- The upper front member of a cabinet frame; it carries the front edge of the work deck.
- It fits between two corner posts, 60 mm square and 980 mm apart, flush with their tops and front faces.
- The deck, a 10 mm plate, lies on it. Three M6 countersunk screws come down on the posts' centre line, at the middle and 445 mm to each side, and are undone for service.
- A front panel begins 62 mm below the deck.
- People lean on the edge: 800 N at mid-span, with less than 0.5 mm of sag.
- Indoor use, 40 a year.

Sag governs here, not strength. A 60 × 60 × 3 mm square tube in S235 has a second moment of about 360,000 mm⁴. With 800 N in the middle of 980 mm it sags 0.2 mm, at a stress below 20 MPa. A 40 mm tube of the same wall would sag nearly 0.8 mm and miss the limit. The 60 mm size also meets the posts flush on all sides, which makes a simple square weld, and it ends 2 mm above the panel.

Stock tube needs two saw cuts, at 980 mm, and a 5 mm vent hole underneath for welding.

A 3 mm wall holds barely three turns of an M6 thread, too few for screws that are undone often. The top wall therefore has three 9 mm holes for steel rivet nuts. Each is countersunk to 10 mm, so the nut's head lies flush and the deck rests on the tube itself.

CAD program (FreeCAD, mm):

```python
"""Front rail."""

import FreeCAD as App
import Part
from FreeCAD import Vector

LENGTH = 1100
WIDTH = 810
TUBE, TUBE_CORNER = 60, 4
TUBE_WALL = 3
POST_X, POST_Y = (LENGTH - TUBE) / 2, (WIDTH - TUBE) / 2
BAY_L = LENGTH - 2 * TUBE
CORNERS = ((1, -1), (1, 1), (-1, 1), (-1, -1))
RIVET_HOLE = 9
RIVET_SINK = 10
DECK_SCREWS = [(sx * POST_X, sy * 260) for sx, sy in CORNERS] + [(x, s * POST_Y) for x in (-445, 0, 445) for s in (-1, 1)]


def make_rounded_bar(length, size, corner):
    """Square bar along x, centred on the origin, with rounded long edges."""
    bar = Part.makeBox(length, size, size, Vector(-length / 2, -size / 2, -size / 2))
    long_edges = [e for e in bar.Edges if abs(e.CenterOfMass.x) < 0.001 and e.BoundBox.XLength > length / 2]
    return bar.makeFillet(corner, long_edges)


def make_frame_tube(length, threads=()):
    """Square tube along x, with holes for rivet nuts in its top. The front rail has no holes right through.

    The rivet nuts' holes are spotted in the welded frame, through bushes in the holes of its own deck, and then drilled to size."""
    tube = make_rounded_bar(length, TUBE, TUBE_CORNER)
    tube = tube.cut(make_rounded_bar(length, TUBE - 2 * TUBE_WALL, TUBE_CORNER - TUBE_WALL))
    for x in threads:
        hole = Part.makeCylinder(RIVET_HOLE / 2, 2 * TUBE_WALL, Vector(x, 0, TUBE / 2 - 2 * TUBE_WALL))
        # 90 degree countersink, as deep as its radius
        sink = Part.makeCone(0, RIVET_SINK / 2, RIVET_SINK / 2, Vector(x, 0, TUBE / 2 - RIVET_SINK / 2))
        tube = tube.cut(hole).cut(sink)
    vent = Part.makeCylinder(5 / 2, 2 * TUBE_WALL, Vector(60, 0, -TUBE / 2))  # vent for welding
    return tube.cut(vent)


result = make_frame_tube(BAY_L, tuple(x for x, y in DECK_SCREWS if y == -POST_Y))
Part.show(result)
```
